A tape robot's carriage needs a platform that rises and falls in an aisle 191 mm wide and 607 mm long. Take x from the middle, y from the aisle's front wall and z from the platform's underside.

Bearing blocks are held by M3 screws at x = ±49.5 and ±71, y = 35.5 and 589.5. Outside x = ±70, lift gears and pulleys fill the first 30 mm and the last 12.3 mm. The lift motor's face is at y = 33, its 9 mm boss at z = 17, with M3 screws at x/z = -18/26 and 9/9. A belt motor stands on posts at x = 72, y = 43.1 and 86.9, and the belt's idler at x = 72, y = 575. A circuit board stands on posts at x = ±47.5, y = 75 and 103. The housing over the lift motor is held from below by two flush M3 screws at x = ±35, y = 64. The carriage must stop with its ends at y = 119 and 542. It weighs 7 N with its picker and a tape; the picker turns over the platform's edges at z = 10. Sag under it: 0.5 mm at most. 3,000 a year.

Stiffness has to come from low edges, because the picker sweeps over them at z = 10. The tray is 1 mm galvanised steel, 182 mm wide, with both long sides turned up to z = 9.5. That section has a second moment of about 470 mm⁴, so 7 N in the middle of the 554 mm between blocks bends it 7 x 554³ / (48 x 200,000 x 470) = 0.3 mm.

It is punched and bent, and much of what it carries is formed from the sheet. A tongue at the front bends up as the lift motor's bracket. Two lanced tabs, 423 mm apart between their faces, stop the carriage. Extruded collars give the blocks' screws enough thread.

Posts for the belt motor and the idler press into 4.2 mm holes, and so do four more for a circuit board. The rear edge turns up between x = ±70, where it clears the gears. Two 25 mm finger holes and two countersunk holes complete the floor.

CAD program (CadQuery, mm):

```python
"""Lift tray. The aisle's front wall is at y = 3, so each y here is 3 more than in the brief."""

import cadquery as cq

T = 1
LANCE = 5
M3_HOLE = 3.4
STANDOFF_D = 4.2
SIDES = (1, -1)
COLUMN_PITCH = 110
COLUMNS = [169 + k * COLUMN_PITCH for k in range(4)]
DECK, ROBOT_H, TRAY_X, TRAY_Y = 11, 34, 91, (33.5, 597.5)
BLOCK_Y = (38.5, 592.5)
BLOCK_SCREWS = (49.5, 71)
LIFT_MOTOR_Y, LIFT_MOTOR_Z, LIFT_MOTOR_SCREWS = 36, 17, [(-18, 9), (9, -8)]
BELT_X = 72
BELT_Y = (68, 578)
TRAVEL_EARS = 21.9
HOUSING_SCREWS = [(s * 35, 67) for s in SIDES]
ROBOT_SCREWS = [(s * 47.5, y) for s in SIDES for y in (78, 106)]
CARRIAGE_Y = 45
TRAVEL = (COLUMNS[0] - 2, COLUMNS[-1] + 1)

TRAY_POSTS = [(BELT_X, BELT_Y[0] + s * TRAVEL_EARS) for s in SIDES]
BLOCK_PLACES = [(s * x, y) for s in SIDES for y in BLOCK_Y for x in BLOCK_SCREWS]

y = LIFT_MOTOR_Y - T / 2

# Tray floor with its two side walls
tray = (
    cq.Workplane("XZ", origin=(0, TRAY_Y[1], 0))
    .moveTo(-TRAY_X, DECK - 1.5)
    .vLineTo(2 * T)
    .tangentArcPoint((2 * T, -2 * T))
    .hLineTo(TRAY_X - 2 * T)
    .tangentArcPoint((2 * T, 2 * T))
    .vLineTo(DECK - 1.5)
    .hLine(-T)
    .vLineTo(2 * T)
    .tangentArcPoint((-T, -T))
    .hLineTo(-TRAY_X + 2 * T)
    .tangentArcPoint((-T, T))
    .vLineTo(DECK - 1.5)
    .close()
    .extrude(TRAY_Y[1] - TRAY_Y[0])
)
tray = tray.cut(cq.Workplane("XY").box(56, y + 3, T, centered=(True, False, False)))

# Motor wall
motor_wall = (
    cq.Workplane("YZ", origin=(-26, 0, 0))
    .moveTo(y + 10, 0)
    .hLineTo(LIFT_MOTOR_Y + T)
    .tangentArcPoint((-2 * T, 2 * T))
    .vLineTo(ROBOT_H - 2)
    .hLine(T)
    .vLineTo(2 * T)
    .tangentArcPoint((T, -T))
    .hLineTo(y + 10)
    .close()
    .extrude(52)
)

# End wall
end_wall = (
    cq.Workplane("YZ", origin=(-70, 0, 0))
    .moveTo(TRAY_Y[1] - 10, 0)
    .hLineTo(TRAY_Y[1])
    .tangentArcPoint((2 * T, 2 * T))
    .vLineTo(DECK - 1.5)
    .hLine(-T)
    .vLineTo(2 * T)
    .tangentArcPoint((-T, -T))
    .hLineTo(TRAY_Y[1] - 10)
    .close()
    .extrude(140)
)
tray = tray.union(motor_wall).union(end_wall)

# Motor boss and screws
tray = (
    tray.copyWorkplane(cq.Workplane("XZ", origin=(0, LIFT_MOTOR_Y, 0)))
    .pushPoints([(0, LIFT_MOTOR_Z)])
    .circle(9 / 2)
    .cutBlind(T)
    .pushPoints([(u, LIFT_MOTOR_Z + v) for u, v in LIFT_MOTOR_SCREWS])
    .circle(M3_HOLE / 2)
    .cutBlind(T)
)

tray = (
    tray.copyWorkplane(cq.Workplane("XY"))
    .pushPoints([(0, 150), (0, 500)])  # finger holes
    .circle(25 / 2)
    .cutBlind(T)
    .pushPoints(TRAY_POSTS + ROBOT_SCREWS + [(BELT_X, BELT_Y[1])])
    .circle(STANDOFF_D / 2)
    .cutBlind(T)
    # Extruded M3 collars
    .pushPoints(BLOCK_PLACES)
    .circle((3 + T) / 2)
    .extrude(T + 1.1)
    .pushPoints(BLOCK_PLACES)
    .circle(3 / 2)
    .cutBlind(T + 1.1)
)

# Housing screws, countersunk from below
tray = (
    tray.copyWorkplane(cq.Workplane("YX"))
    .pushPoints([(v, u) for u, v in HOUSING_SCREWS])
    .cskHole(M3_HOLE, 4.6, 90)
)

# Tabs that stand up from the sheet; their openings lie toward the ends of the tray
for end, way in zip(TRAVEL, (-1, 1)):
    root = end + way * (CARRIAGE_Y + T / 2)
    opening = cq.Workplane("XY", origin=(44, root + way * LANCE / 2, 0)).box(
        10, LANCE, T, centered=(True, True, False)
    )
    tab = cq.Workplane("XY", origin=(44, root, 0)).box(
        10, T, LANCE + T / 2, centered=(True, True, False)
    )
    tray = tray.cut(opening).union(tab)

result = tray
```
